- Keeps liquid spilt over a drone's tanks out of the electronics bay below them.
- Datum: frame centre, x across, y to the rear.
- Below: a flat plate with three windows. The first is 68 mm wide from y = -291 to -214, then 208 mm wide to y = -106. The second is 160 mm wide from y = -62 to 78, and the third 160 mm wide from y = 90 to 248. Corners are R15.
- Above: two plastic tanks, whose flat floors stand 4 mm over the plate. They meet near y = -83, with a gap of 3 mm, and their lower edges are rounded by 12 mm.
- The tanks stand on 20 mm feet at x = ±135.
- Liquids: crop sprays, water, some petrol.
- The tanks come off for service.
- Yearly need: 200.

Rotomoulded floors are never quite flat, so the seal has to be soft and thick for its gap. I use closed-cell nitrile sponge, which stands petrol and doesn't soak up spray. At 6 mm thick in a 4 mm gap it is squeezed by a third, which leaves something over where a floor bows upward.

It is one piece that frames all three windows. The border is 12 mm wide, enough to lie flat while the tanks are lowered on. At x = 116 it stays 9 mm inside the tanks' feet, which must stand on bare plate.

The joint between the tanks is the likely leak. The band there is left whole from y = -106 to -62, so each tank presses on its own strip, and what falls through the gap meets sponge and runs off sideways. A flat shape like this is die-cut from sheet, and bonded to the plate so that it stays put in service.

CAD program (build123d, mm):

```python
"""Tank seal. Closed-cell NBR sponge, squeezed by a third: it keeps what is spilt on the top plate out of the electronics bay, which drains below"""

from build123d import *

WINDOW_R = 15
WINDOWS = [[(x, y, WINDOW_R) for x, y in half] for half in ([(34, -291), (34, -214), (104, -214), (104, -106)], [(80, -62), (80, 78)], [(80, 90), (80, 248)])]  # right halves; the board lifts out through the last
SEAL_OUTLINE, SEAL_T = [(46, -303, 27), (46, -226, 10), (116, -226, 27), (116, -100, 20), (92, -70, 20), (92, 260, 27)], 6


def mirrored(half):
    """An outline from its right half."""
    return half + [(-p[0], *p[1:]) for p in reversed(half)]


def outline(points, plane=Plane.XY):
    """A sketch through corners (x, y) or (x, y, radius)."""
    with BuildSketch() as sketch:
        Polygon(*[p[:2] for p in points], align=None)
        for x, y, radius in [p for p in points if len(p) == 3]:
            fillet(sketch.vertices().sort_by_distance((x, y, 0))[0], radius)
    return plane * sketch.sketch


with BuildPart() as seal:
    with BuildSketch():
        add(outline(mirrored(SEAL_OUTLINE)))
        for half in WINDOWS:
            add(outline(mirrored(half)), mode=Mode.SUBTRACT)
    extrude(amount=SEAL_T)

result = seal.part
```
